This part closes the front of a NEMA 17 stepper motor and carries it on the machine. Measure everything forward from the stack's front face.

The stack is 42.3 mm square with corners ground to 50.49 mm diameter; the part must centre on it. A ball bearing, 16 mm outside and 5 mm wide, has its front face at 7.5 mm. Only its outer ring may touch. It brings 45 N sideways and up to 35 N forward. The winding's insulator is a ring, 38.3 mm across the flats of its octagonal outside, with posts up to 4.9 mm. Its middle is open 28.6 mm wide, and the rotor there ends 0.5 mm behind the stack's front face.

The mounting face is at 8 mm, with a 22 h8 pilot 2 mm high and four M3 threads on a 31 mm square. Customers' screws enter 4 mm from the front. The motor's own M3 tie screws enter 3.5 mm from behind in the same four places. A 5 mm shaft passes through. The air gap inside is only 0.08 mm, so bearing and stack must share one axis. Yearly need: 100,000.

Concentricity rules this part. It is die-cast in A380 for the volume, then turned on both sides. The 50.5 mm register, the stack seat and the 16.01 mm bearing pocket are cut in one chucking. The register lies in four corner lips 2 mm high, with 0.01 mm of play on the stack.

The pocket floor is at 7.5 mm. The pilot adds metal in front of it, so 2.5 mm backs the outer ring. A relief 12.5 mm wide and 0.4 mm deep keeps the inner ring and shield free.

An octagonal hollow, 39 mm across flats at its mouth and 5.6 mm deep, clears the posts by 0.7 mm.

Each M3 thread runs right through the 8 mm: the tie screw takes 3.5 mm and 4.5 mm stays for the customer. A turned land 0.2 mm below the face at the pilot's foot keeps that corner off the machine's plate. A ring-shaped recess, 34 mm across and 0.7 mm deep, leaves the mounting face round the four screws.

CAD program (CadQuery, mm):

```python
"""Front cap. The seat for the stack's front face is on z = 0, and forward is -z."""

from math import cos, radians, sin, sqrt, tan
import cadquery as cq

FRAME = 42.3  # at the stack; draft leaves 42 at the face
HOLE_PITCH = 31
THREAD = 3
THREAD_MOUTH = 3.8
PILOT_D, PILOT_H = 22, 2  # h8
LAND_D, LAND_DEPTH = 23.5, 0.2  # turned land at the pilot's foot
RECESS_D, RECESS_DEPTH = 34, 0.7
OPENING_D = 9
FRONT_H, REAR_H = 8, 9  # from the stack to the outer face
CAP_CORNERS = 54
LIP_H, REGISTER_D = 2, 50.5  # the corner lips centre each cap on the stack
CAP_EDGE_R = 1.2
OUTER_DRAFT = 1
INNER_DRAFT, CAST_R, SMALL_R = 3, 0.8, 0.5
CAST_REGISTER_D, LIP_GAP = 47.4, 25.6  # the lips are cast thick, with blunt ends
STOCK = 0.5  # on the faces that are turned
LEAD_IN = 0.3
HOLLOW, HOLLOW_R = 39, 1.5  # octagon that houses the coil ends
FRONT_HOLLOW_DEPTH = 5.6
BOSS_D, BOSS_DROP = 22, 0.5  # bearing boss
POCKET_D = 16.01  # H7 seat for a 625 bearing
RELIEF_D, RELIEF_DEPTH = 12.5, 0.4  # clears the shield and inner ring
SHEET = 0.5
STATOR_SHEETS = 62
CORE_SHEETS = 13
MAGNET_H = 1.5
DISC_H = 1
FRONT_SPACER_H = 3
BEARING_H = 5
STACK_H = STATOR_SHEETS * SHEET
FRONT_SEAT = REAR_H + STACK_H
MIDDLE = REAR_H + STACK_H / 2
CORE_H = CORE_SHEETS * SHEET
PAIR_H = 2 * CORE_H + MAGNET_H
ROTOR_H = 2 * PAIR_H + DISC_H
ROTOR_Z = MIDDLE - ROTOR_H / 2
FRONT_BEARING_Z = ROTOR_Z + ROTOR_H + FRONT_SPACER_H
FRONT_POCKET_DEPTH = FRONT_BEARING_Z + BEARING_H - FRONT_SEAT
TIE_POINTS = [(x * HOLE_PITCH / 2, y * HOLE_PITCH / 2) for x, y in ((1, 1), (-1, 1), (-1, -1), (1, -1))]


def turned(point, angle):
    c, s = cos(radians(angle)), sin(radians(angle))
    return (point[0] * c - point[1] * s, point[0] * s + point[1] * c)


def octagon(flats, corners=None):
    """Corners of a square of that width, cut back to so much across its diagonals."""
    a, b = flats / 2, (corners or flats) / sqrt(2) - flats / 2
    return [turned(p, 90 * k) for k in range(4) for p in ((a, -b), (a, b))]


def rounded_polygon(points, radius):
    return cq.Sketch().polygon([*points, points[0]]).vertices().fillet(radius).reset()


def spun(points, rounded=()):
    """The solid that an outline of (radius, z) sweeps about z, with a small radius at the corners named."""
    outline = cq.Sketch().polygon([*points, points[0]])
    for corner in rounded:
        nearest = cq.selectors.NearestToPointSelector((*corner, 0))
        outline = outline.vertices(nearest).fillet(SMALL_R).reset()
    return cq.Workplane("XZ").placeSketch(outline).revolve(360, (0, 0, 0), (0, 1, 0))


def drafted(height):
    return height * tan(radians(INNER_DRAFT))


PARTING = cq.Plane(origin=(0, 0, STOCK), xDir=(-1, 0, 0), normal=(0, 0, -1))


def cap_block(height):
    """The drafted outside of a cap, with its four corner lips as cast."""
    lip = LIP_H + LEAD_IN - STOCK
    top = STOCK + lip
    outline = rounded_polygon(octagon(FRAME, CAP_CORNERS), CAP_EDGE_R)
    register, gap = CAST_REGISTER_D / 2, LIP_GAP / 2
    lips = (
        cq.Workplane("XY", origin=(0, 0, STOCK))
        .placeSketch(outline)
        .extrude(lip, taper=OUTER_DRAFT)
        .cut(spun([(0, STOCK), (register, STOCK), (register + drafted(lip), top), (0, top)]))
    )
    for plane in ("XZ", "YZ"):
        lips = lips.cut(
            cq.Workplane(plane)
            .polyline([(-gap, STOCK), (gap, STOCK), (gap + drafted(lip), top), (-gap - drafted(lip), top)])
            .close()
            .extrude(FRAME, both=True)
        )
    body = cq.Workplane(PARTING).placeSketch(outline).extrude(height + STOCK, taper=OUTER_DRAFT)
    return body.union(lips)


def cap_hollow(depth, pocket_depth, through, relief):
    """What the core forms: the room for the coil ends round the bearing boss, the pocket and the shaft's opening."""
    top = STOCK - BOSS_DROP
    boss = spun([(0, -depth), (BOSS_D / 2 + drafted(depth + top), -depth), (BOSS_D / 2, top), (0, top)])
    room = (
        cq.Workplane(PARTING)
        .placeSketch(rounded_polygon(octagon(HOLLOW), HOLLOW_R))
        .extrude(depth + STOCK, taper=INNER_DRAFT)
        .cut(boss)
        .edges("<Z")
        .fillet(CAST_R)
    )
    cored, floor = POCKET_D / 2 - LEAD_IN, STOCK - pocket_depth
    relief_floor = -pocket_depth - relief
    profile = [
        (0, top), (cored, top), (cored - drafted(top - floor), floor),
        (RELIEF_D / 2 + drafted(STOCK + relief), floor), (RELIEF_D / 2, relief_floor),
        (OPENING_D / 2 + drafted(relief_floor + through), relief_floor), (OPENING_D / 2, -through), (0, -through)]
    return room.union(spun(profile, rounded=(profile[2], profile[4])))


def cap_turning(pocket_depth):
    """What the lathe takes from the inside in one chucking: lip tips, register, seat, boss face and pocket."""
    register, pocket, clear = REGISTER_D / 2, POCKET_D / 2, CAP_CORNERS / 2 + 1
    return spun([
        (0, -pocket_depth), (pocket, -pocket_depth), (pocket, -BOSS_DROP - LEAD_IN), (pocket + LEAD_IN, -BOSS_DROP),
        (BOSS_D / 2 + 1, -BOSS_DROP), (BOSS_D / 2 + 1, 0), (register, 0), (register, LIP_H - LEAD_IN),
        (register + LEAD_IN, LIP_H), (clear, LIP_H), (clear, LIP_H + 1), (0, LIP_H + 1)])


def hole_chamfer(size):
    """The cast chamfer at a hole's outer end, from z = 0 inward."""
    return spun([(0, 0), (size / 2 + LEAD_IN, 0), (size / 2, LEAD_IN), (0, LEAD_IN)])


def front_skin():
    """The outside of the front cap as cast."""
    floor, tip = RECESS_DEPTH - FRONT_H, -FRONT_H - PILOT_H
    recess = [(LAND_D / 2, floor), (RECESS_D / 2, floor), (RECESS_D / 2 + drafted(floor - tip), tip), (PILOT_D / 2 + STOCK, tip)]
    return (
        cap_block(FRONT_H + STOCK)
        .union(cq.Workplane("XY", origin=(0, 0, tip)).circle(LAND_D / 2 + 1).extrude(floor - tip))
        .cut(spun(recess, rounded=recess[:2]))
        .cut(hole_chamfer(OPENING_D).translate((0, 0, tip)))
    )


def front_casting():
    return front_skin().cut(
        cap_hollow(FRONT_HOLLOW_DEPTH, FRONT_POCKET_DEPTH, FRONT_H + PILOT_H - LEAD_IN, relief=RELIEF_DEPTH))


pilot, tip, land = PILOT_D / 2, -FRONT_H - PILOT_H, LAND_DEPTH - FRONT_H
cap = front_casting().cut(cap_turning(FRONT_POCKET_DEPTH))
# Mounting face and pilot, turned bright through the casting's black paint
cap = cap.cut(spun([
    (pilot - LEAD_IN, tip), (pilot, tip + LEAD_IN), (pilot, land), (LAND_D / 2 + 1, land),
    (LAND_D / 2 + 1, -FRONT_H), (CAP_CORNERS / 2 + 1, -FRONT_H), (CAP_CORNERS / 2 + 1, tip)]))
# M3 through: the tie screws take the inner 3.5, the mounting screws the outer 4.5
mounting_face = cq.Plane(origin=(0, 0, -FRONT_H), xDir=(1, 0, 0), normal=(0, 0, -1))
cap = (
    cap.copyWorkplane(cq.Workplane(mounting_face))
    .pushPoints(TIE_POINTS)
    .cskHole(THREAD, THREAD_MOUTH, 90, depth=FRONT_H + LEAD_IN)
)

result = cap
```
